The lowest frame of a scissor lift rolls on two plastic rollers. I need the axle that carries them, one per lift, 10 a year.

Distances are from the axle's middle, alike on both sides:
- 248 to 269.5: lined bush in the frame, 25 mm bore.
- 269.7 to 338: roller with its hub, 25.2 mm bore; the tread's middle is at 327.
- Beyond the roller: a washer, 36 mm wide and 4 mm thick, held by an M8 × 20 screw with a head 4.4 mm high. It must not clamp the roller.
- 349: back of the channel that the rollers run in.

Allow 1.5 kN on each roller, which covers the raised platform with uneven sharing. The frame swings through 42° on each lift and rolls about 358 mm. The air is full of concrete dust, and nobody will grease it.

Bending settles the diameter. The load acts 57.5 mm outside the bush, so 1,500 N gives 86 N m. A 25 mm shaft then sees 57 MPa, which is low for C45.

Dry lined bushes in dust need a hard, smooth partner. The journal is ground to 24.92 mm and hard-chromed 0.02 mm thick. That makes 24.96 mm and leaves 0.04 mm of play in the bush.

The axle is bright bar, 676.4 mm long. Its ends stand 0.2 mm beyond the rollers, so the washers seat on steel and the rollers stay free. With washer and screw head, each side reaches 346.6 mm and clears the channel by 2.4 mm. Each end has an M8 thread 18 mm deep, of which the screw uses 16 mm. Chamfers of 1 mm lead the axle through the bushes without scraping their lining.

CAD program (build123d, mm):

```python
"""Base axle."""

import math
from build123d import *

PIN = 25
PIN_PLAY = 0.08
DIMPLE = 6.5
DIMPLE_DEEP = 2
PIN_THREAD = 18
TRACK_Y = 314
ROLLER_W = 22
ROLLER_PLAY = 0.2
X = Vector(1, 0, 0)
Z = Vector(0, 0, 1)
BOTH = (-1, 1)
PITCH = {3: 0.5, 4: 0.7, 5: 0.8, 6: 1, 8: 1.25, 10: 1.5, 22: 1.5}
UP = (Align.CENTER, Align.CENTER, Align.MIN)
CUT = Mode.SUBTRACT


def facing(point, way, across=None):
    return Location(Plane(origin=Vector(point), z_dir=way, x_dir=across))


def spot(frame, point):
    return (frame * Location(Vector(point))).position


def aim(frame, way):
    return spot(frame, way) - frame.position


def outline(points):
    """A face through corners (x, y) or (x, y, radius)."""
    corners = [Vector(p[0], p[1]) for p in points]
    stops = []
    for k, (c, p) in enumerate(zip(corners, points)):
        if len(p) < 3 or not p[2]:
            stops.append([c])
            continue
        a, b = (corners[k - 1] - c).normalized(), (corners[(k + 1) % len(corners)] - c).normalized()
        half = math.radians(a.get_angle(b)) / 2
        stops.append([c + a * (p[2] / math.tan(half)), c + (a + b).normalized() * (p[2] / math.sin(half) - p[2]), c + b * (p[2] / math.tan(half))])
    edges = []
    for here, there in zip(stops, stops[1:] + stops[:1]):
        if len(here) == 3:
            edges.append(Edge.make_three_point_arc(*here))
        if (there[0] - here[-1]).length > 1e-6:
            edges.append(Edge.make_line(here[-1], there[0]))
    return Face(Wire(edges))


def grid(xs, ys, zs):
    return [(x, y, z) for x in xs for y in ys for z in zs]


def pair(pitch, middle=0):
    return middle - pitch / 2, middle + pitch / 2


def turn(profile, frame=Location(), mode=Mode.ADD):
    """Revolves corners (radius, z) about the frame's z."""
    revolve(frame * (Plane.XZ * outline(profile)), Axis(frame.position, aim(frame, Z)), mode=mode)


def sleeve(d, bore, z0, z1, lead=0):
    """The profile of a plain ring or rod, with a lead-in on its edges."""
    inner = [(bore / 2 + lead, z1), (bore / 2, z1 - lead), (bore / 2, z0 + lead), (bore / 2 + lead, z0)] if bore else [(0, z1), (0, z0)]
    return [(d / 2 - lead, z0), (d / 2, z0 + lead), (d / 2, z1 - lead), (d / 2 - lead, z1), *inner]


def rods(points, way, d, length, mode=Mode.ADD):
    with Locations(*[facing(p, way) for p in points]):
        Cylinder(d / 2, length, align=UP, mode=mode)


def drill(points, way, d, depth):
    rods(points, way, d, depth, CUT)


def tap(points, way, m, depth):
    """Blind threads, drilled three pitches deeper."""
    drill(points, way, m, depth)
    drill(points, way, round(m - PITCH[m] + 0.04, 1), depth + 3 * PITCH[m])


JOURNAL = PIN - PIN_PLAY
LOCK_TIP = JOURNAL / 2 - DIMPLE_DEEP
BASE_ROLLER_Y = TRACK_Y + 2
half = BASE_ROLLER_Y + ROLLER_W + ROLLER_PLAY
lock = 0
lead = 1

with BuildPart() as shaft:
    turn(sleeve(JOURNAL, 0, -half, half, lead))
    for side in BOTH:
        tap([(0, 0, side * half)], -Z * side, 8, PIN_THREAD)
    if lock:
        drill(grid([LOCK_TIP], [0], pair(2 * lock)), X, DIMPLE, DIMPLE_DEEP)

result = shaft.part
```
